- The leg of a survey drone, between a socket under the body and a fitting on the ground skid. It is also the landing's main spring.
- Datum: floor of the lower seat, measured along the leg.
- Lower seat: 20.1 mm bore, mouth at 29.5. An M3 bolt crosses it at 18.5, in the plane of the splay.
- Upper seat: 20.1 mm bore, from 273.7 to 310.7. An M4 bolt crosses it fore and aft at 283.7.
- The leg splays 26°. The skid's axis lies 10.5 mm below the datum, and the foot slides freely.
- Each leg must absorb 4.9 J in a level touchdown without taking a set.
- A sensor holder of 16.6 mm diameter slides in from below. Its lead leaves outboard at 304.7 through a 6 mm hole.
- Rain and mud.
- 200 a year.

The leg has to bend and spring back, so yield strength settles the material. The foot's force acts 125 mm outboard of the upper seat's mouth. In 20 x 1.5 mm tube, 4.9 J means about 1,330 N and 166 N m there, or 441 MPa on a section modulus of 375 mm³.

7075-T6 yields near 503 MPa and holds. 6061-T6, near 275, would stay bent. A 1 mm wall in 7075 would yield just short of the required energy. The 17 mm bore still passes the sensor holder.

Drawn tube needs only sawing to 310.3 mm, which leaves 0.4 mm between the seats' floors, drilling in a jig, and then anodising, since bare 7075 pits in rain and mud.

The M4 hole runs fore and aft, on the neutral axis of the bending. The M3 hole lies across it, but near the foot, where the moment is small. The lead's hole pierces the outboard wall only, inside the upper seat.

The part in OpenSCAD (millimetres):

```openscad
/* Strut. In 7075 it yields at 190 N m, or 1500 N on a leg whose foot slides freely.
   It lies along x, which runs up the leg from the datum; z points inboard. */

$fn = 96;

ARM_Z = 423;                                  // arm plane over the floor
TUBE_D = 20;
STRUT_WALL = 1.5;
END_PLAY = 0.4;                               // at a tube's far end, for the saw's tolerance
BOLT_HOLE = 3.2;
WALL = 2;
FLOOR_Z = -108;
SPLAY = 26;
CAP_D = 26;
TEE_BOLT_Z = 29;
STRUT_FOOT = 10.5;
LEG_L = (ARM_Z + FLOOR_Z + WALL - CAP_D / 2) / cos(SPLAY);
LEG_SOCKET_L = 54;
LEG_SEAT_L = 37;
LEG_BOLT = 10;
LEG_BOLT_HOLE = 4.2;
LEG_LEAD_Z = -23;
LEG_LEAD_HOLE = 6;
STRUT_L = round(10 * (LEG_L - LEG_SOCKET_L + LEG_SEAT_L - STRUT_FOOT - END_PLAY)) / 10;
eps = 0.01;

module tube(d, wall, length) {
    rotate([90, 0, 90])
        linear_extrude(length)
            difference() {
                circle(d = d);
                circle(d = d - 2 * wall);
            }
}

// Through both walls, along z unless turned.
module cross_hole(x, size = BOLT_HOLE, turn = [0, 0, 0]) {
    translate([x, 0, 0])
        rotate(turn)
            cylinder(d = size, h = TUBE_D + 2, center = true);
}

difference() {
    tube(TUBE_D, STRUT_WALL, STRUT_L);

    cross_hole(TEE_BOLT_Z - STRUT_FOOT);
    cross_hole(LEG_L - LEG_SOCKET_L + LEG_BOLT - STRUT_FOOT, LEG_BOLT_HOLE, [90, 0, 0]);

    // The lead's hole, in the outboard wall only.
    translate([LEG_L + LEG_LEAD_Z - STRUT_FOOT, 0, -TUBE_D / 2 - eps])
        cylinder(d = LEG_LEAD_HOLE, h = 2 * STRUT_WALL + eps);
}
```
